Two pinions run inside a closed gear guard and need grease on their teeth without the guard coming off. We want one part that leads it there from a DIN 71412 nipple, M6, outside. Each machine has two, so 120 are needed a year, and the same part must serve both places.

The datum is the outer face of the guard's rear wall, which is 1.5 mm sheet with a 12.2 mm hole behind each pinion, at the middle of its 30 mm width. The tooth tips pass 81.5 mm inside that face at one pinion and 48.5 mm at the other. The wall is 500 mm wide and 235 mm high; its lower edge is free, 30 mm below the first pinion's hole and 90 mm below the other's. The mouth should come to 2 mm from the tips, so that the grease reaches them, and must never touch.

The part stands still. When the gun is pushed on, the nipple may get 30 N sideways. Grease and oil mist surround it.

A straight pipe through the wall is enough, once the wall is stiffened as below. It is sawn from S235 stock 12 mm across, with a 5 mm bore, and welded into the guard.

The farther pinion sets the length. From 2 mm behind its tips to the wall's outer face is 79.5 mm; at 84 mm the pipe stands 4.5 mm proud for the nipple. At the nearer pinion the same pipe stands 37.5 mm proud, which does no harm and saves a second length.

The outer end is opened to 6 mm over 5.5 mm for the nipple's thread, with 3 mm of wall round it. With the nipple, 30 N acts up to 48 mm from the wall and bends the pipe with about 9 MPa.

The gun also pushes along the pipe, and there the bare wall is too soft. Even with its top and sides held rigid, it gives about 0.05 mm per newton at the farther pinion's hole, so 40 N takes up the whole 2 mm and the mouth touches the teeth. So we ask the guard's designer for a 30 x 30 x 3 mm steel angle, welded across the inside of this wall from side to side, midway between the two holes, before the pipes are welded in; 100 N then moves the mouth by less than 1 mm. The angle leaves 9 mm to each pipe and 17 mm to the nearer pinion's tips, so the pipe can stay straight and plain.

The bore holds 1.6 cm³, so the first strokes of the gun only fill it.

CAD program (CadQuery, mm):

```python
"""Long grease pipe. z = 0 is its mouth at the teeth, and the nipple's end is on top.

The outer face of the guard's wall lies at z = 79.5 for the farther pinion and at z = 46.5 for the nearer one.
"""

import cadquery as cq

GREASE_D = 5
NIPPLE_THREAD = 5.5
PIPE_D = 12
LONG_PIPE = 84


def grease_pipe(length):
    return (
        cq.Workplane("XY")
        .circle(PIPE_D / 2)
        .circle(GREASE_D / 2)
        .extrude(length)
        .faces(">Z")
        .workplane(origin=(0, 0, length))
        .hole(6, NIPPLE_THREAD)
    )


result = grease_pipe(LONG_PIPE)
```
